Four push keys for the control panel of an outdoor mower, which also have to keep water off the circuit board beneath. Heights count from the board's top face.

- Keys: in a row, 20 mm apart, through panel holes of 11.5 mm. Tops at 14.9 mm.
- Each presses a switch at its centre; at rest its tip stays 2.7 mm above the board.
- Round each hole the panel has a ring, 13.6 mm inside and 16.6 outside, that ends 1.1 mm above the board.
- Two panel bosses of 6.2 mm reach down to the board midway along the row, 8.5 mm to either side of it.
- Hose water, sun, wet and gloved fingers.
- One per mower, 50,000 a year.

Keys, springs and seal can be one piece if the material is elastic and weatherproof, so I mould all four in silicone on a common mat.

The mat is 18 × 78 mm and 1.4 thick. The panel's rings stop 1.1 mm over the board and squeeze it by 0.3 mm, about a fifth, right round each key. Water that runs down a hole is held there. Two round notches of 6.8 mm in its edges let the panel's bosses pass, so the board can be screwed down between the middle keys, where the mat would otherwise push it away.

Each key is 11 mm across at its foot and tapers to 10.8 mm at its top, which leaves about 0.35 mm to the hole. A thin sloping web joins it to the mat just inside the ring; it buckles under the finger and brings the key back.

The key is hollow, with a 1.5 mm wall and a 3 mm top, so that no thick lump slows the cure. A stem in the middle, 3.2 mm across at its tip, presses the switch.

The part in build123d (millimetres):

```python
"""Keypad. The board's top face lies at z = 251.6, and the row of keys runs along y at x = 22."""

import math
from build123d import *

LARGE, MEDIUM, SMALL = 4.2, 3.5, 2.9  # thread-forming screws
BOSS = {LARGE: 8.6, MEDIUM: 7.2, SMALL: 6.2}
BOARD_T = 1.6
KEYS, KEY_D, KEY_TOP = [(22, y) for y in (-30, -10, 10, 30)], 11, 266.5
KEY_SCREWS = [(KEYS[0][0] + x, 0) for x in (-8.5, 8.5)]  # between the middle keys, so that the board presses the mat onto every key's sealing ring
PANEL_BOARD_Z = 250


def tan(degrees):
    return math.tan(math.radians(degrees))


def symmetric(half):
    """The whole outline from its +y half, which runs from front to rear."""
    return [(x, -y, *r) for x, y, *r in half] + [c for c in half[::-1] if c[1]]


def oblong(x0, x1, half, radius):
    return symmetric([(x0, half, radius), (x1, half, radius)])


def centred(length, width, radius=0, at=(0, 0)):
    return [(x + at[0], y + at[1], r) for x, y, r in oblong(-length / 2, length / 2, width / 2, radius)]


def grown(points, by):
    """The corners of an outline whose sides are moved outward."""
    out = []
    for a, b, c in zip(points[-1:] + points[:-1], points, points[1:] + points[:1]):
        u, v = (Vector(q[1] - p[1], p[0] - q[0]).normalized() for p, q in ((a, b), (b, c)))
        shift = (u + v) * (by / (1 + u.dot(v)))
        radius = b[2] if len(b) > 2 else 0
        out.append((b[0] + shift.X, b[1] + shift.Y, radius and max(radius + math.copysign(1, u.cross(v).Z) * by, 0.3)))
    return out


def outline(corners, z=0, grow=0, plane=Plane.XY):
    """A sketch of straight sides and rounded corners."""
    corners = grown(corners, grow)
    points, bends = [Vector(x, y, z) for x, y, _ in corners], []
    for k, (here, (_, _, radius)) in enumerate(zip(points, corners)):
        u, v = (points[k - 1] - here).normalized(), (points[(k + 1) % len(points)] - here).normalized()
        half = math.radians(u.get_angle(v)) / 2
        reach = radius / math.tan(half)
        bends.append((here + u * reach, here + (u + v).normalized() * (radius / math.sin(half) - radius), here + v * reach) if radius else (here,))
    edges = []
    for bend, after in zip(bends, bends[1:] + bends[:1]):
        if len(bend) > 1:
            edges.append(Edge.make_three_point_arc(*bend))
        edges.append(Edge.make_line(bend[-1], after[0]))
    return plane * Face(Wire(edges))


def drafted(corners, z0, z1, draft=0, grow=0, plane=Plane.XY):
    if draft < 0:
        z0, z1, draft, grow = z1, z0, -draft, grow - abs(z1 - z0) * tan(draft)
    sketch, way = outline(corners, z0, grow, plane), plane.z_dir * (z1 - z0)
    sketch = sketch if sketch.normal_at().dot(way) > 0 else -sketch
    return Solid.extrude_taper(sketch, way, draft) if draft else Solid.extrude(sketch, way)


def pad(corners, z0, z1, draft=0, grow=0, mode=Mode.ADD, plane=Plane.XY):
    """An extrusion from z0 to z1 that narrows by its draft on the way."""
    return add(drafted(corners, z0, z1, draft, grow, plane), mode=mode)


def turned(profile, places=((0, 0),), mode=Mode.ADD, plane=Plane.XY):
    """A revolved profile at each place."""
    solid = Solid.revolve(outline(profile, plane=Plane.XZ), 360, Axis.Z)
    return add([plane * Pos(*place) * solid for place in places], mode=mode)


def pins(places, z0, z1, d, draft=0, mode=Mode.ADD, plane=Plane.XY):
    """Round posts or holes, d across at z0, that narrow by their draft toward z1."""
    return turned([(0, z0), (d / 2, z0), (d / 2 - abs(z1 - z0) * tan(draft), z1), (0, z1)], places, mode, plane)


def holes(places, z0, z1, d, draft=0, plane=Plane.XY):
    return pins(places, z0, z1, d, draft, Mode.SUBTRACT, plane)


low, r = PANEL_BOARD_Z + BOARD_T, KEY_D / 2
(x, first), (_, last) = KEYS[0], KEYS[-1]
with BuildPart() as keypad:
    pad(centred(KEY_D + 7, last - first + KEY_D + 7, 5, (x, 0)), low, low + 1.4)
    holes(KEYS, low, low + 1.4, KEY_D + 1.4)
    holes(KEY_SCREWS, low, low + 1.4, BOSS[SMALL] + 0.6)
    turned([(0, low + 2.7), (1.6, low + 2.7), (1.8, KEY_TOP - 3), (r - 1.8, KEY_TOP - 3), (r - 1.5, low + 2.8), (r - 0.5, low + 2.8), (r + 0.7, low + 1), (r + 1.2, low + 1), (r + 1.2, low + 1.4), (r, low + 3.4), (r - 0.1, KEY_TOP, 1), (0, KEY_TOP)], KEYS)

result = keypad.part
```
